Design the nut that clamps a fly reel's crank and closes the end of its shaft. Everything is measured outward from the crank's face, on the axis.

A hollow shaft end with an M7 × 0.75 left-hand thread stands out 3.4 mm. From inside it comes a fixed pin, 2.95 mm in diameter, that ends at 5.5 mm. The pin carries a shim and a clip, both 6 mm across, between 3.6 and 4.7 mm. The nut turns with the crank and must touch none of these.

A lock screw with a 4 mm head, 1.3 mm high, will stand 8.7 mm from the axis, in either of two holes 150° apart. It has to stop the nut from undoing, wherever that comes up tight. The angler's fingers pass close by, line can catch on anything sharp, and salt water must not collect inside. A half-inch spanner should fit. 300 a year.

Fingers and line call for a closed, domed nut, and the lock screw calls for flats. The two lock holes are 150° apart, which is two and a half sides of a hexagon, so with six flats one hole always comes up beside a flat.

It is turned from 316 hexagon bar, 12.7 mm across flats, thread first and then the dome, and polished. The corners are turned down to 14 mm and bevelled. They still reach 7 mm from the axis, past the lock head's inner edge at 6.7 mm, so the nut cannot turn by. A round collar, 0.4 mm high, keeps the hexagon's corners off the crank.

Inside, the thread runs 4.15 mm deep and its 6.3 mm core hole 5.3 mm, which gives the tap room and clears the 6 mm clip. A 3.5 mm pocket to 5.9 mm clears the pin. With 7 mm of total height, 1.1 mm of metal remains over it on the axis, and about 0.7 mm at the thinnest, beside the core hole's end.

CAD program (FreeCAD, mm):

```python
"""Crank nut."""

from math import atan2, cos, radians, sin, tan

import FreeCAD as App
import Part
from FreeCAD import Vector

PITCH = {2: 0.4, 2.5: 0.45, 4: 0.7, 5: 0.8, 7: 0.75, 9: 0.75}  # M7 and M9 are fine threads
STEM_BORE = 3.5
NUT_AF, NUT_D, NUT_COLLAR, NUT_HEX, NUT_BEVEL, DOME_D, DOME_H = 12.7, 14, 0.4, 2.3, 20, 11.6, 4.3
NUT_M = 7
NUT_TAP = 4.15
NUT_HOLE = 5.3
NUT_POCKET = 5.9
DOME_R, NUT_H = (DOME_D**2 / 4 + DOME_H**2) / (2 * DOME_H), NUT_COLLAR + NUT_HEX + DOME_H


def core(m):
    """Tap drill of a thread."""
    return {7: 6.3, 9: 8.3}.get(m, round(m - PITCH[m], 2))


def nut_profile():
    """Collar and chamfered rim, from the arm up to the foot of the dome."""
    top, chamfer_h = NUT_COLLAR + NUT_HEX, (NUT_D - NUT_AF) / 2 * tan(radians(NUT_BEVEL))
    return [(DOME_D / 2, 0), (DOME_D / 2, NUT_COLLAR), (NUT_AF / 2, NUT_COLLAR), (NUT_D / 2, NUT_COLLAR + chamfer_h),
            (NUT_D / 2, top - chamfer_h), (NUT_AF / 2, top), (DOME_D / 2, top)]


half = atan2(DOME_D / 2, DOME_R - DOME_H) / 2  # half the dome's arc, from its crown
dome_mid = Vector(DOME_R * sin(half), 0, NUT_H - DOME_R + DOME_R * cos(half))

points = [Vector(x, 0, z) for x, z in [(0, 0), *nut_profile()]]
crown = Vector(0, 0, NUT_H)
rim = Part.makePolygon(points)
dome = Part.Arc(points[-1], dome_mid, crown).toShape()
axis = Part.LineSegment(crown, points[0]).toShape()
profile = Part.Face(Part.Wire([*rim.Edges, dome, axis]))
nut = profile.revolve(Vector(0, 0, 0), Vector(0, 0, 1), 360)

hex_r = NUT_AF / cos(radians(30)) / 2
corners = [Vector(hex_r * cos(radians(60 * i)), hex_r * sin(radians(60 * i)), 0) for i in range(6)]
hexagon = Part.Face(Part.makePolygon([*corners, corners[0]]))
nut = nut.common(hexagon.extrude(Vector(0, 0, NUT_H)))

nut = nut.cut(Part.makeCylinder(NUT_M / 2, NUT_TAP))
nut = nut.cut(Part.makeCylinder(core(NUT_M) / 2, NUT_HOLE))
nut = nut.cut(Part.makeCylinder(STEM_BORE / 2, NUT_POCKET))

result = nut.removeSplitter()
Part.show(result)
```
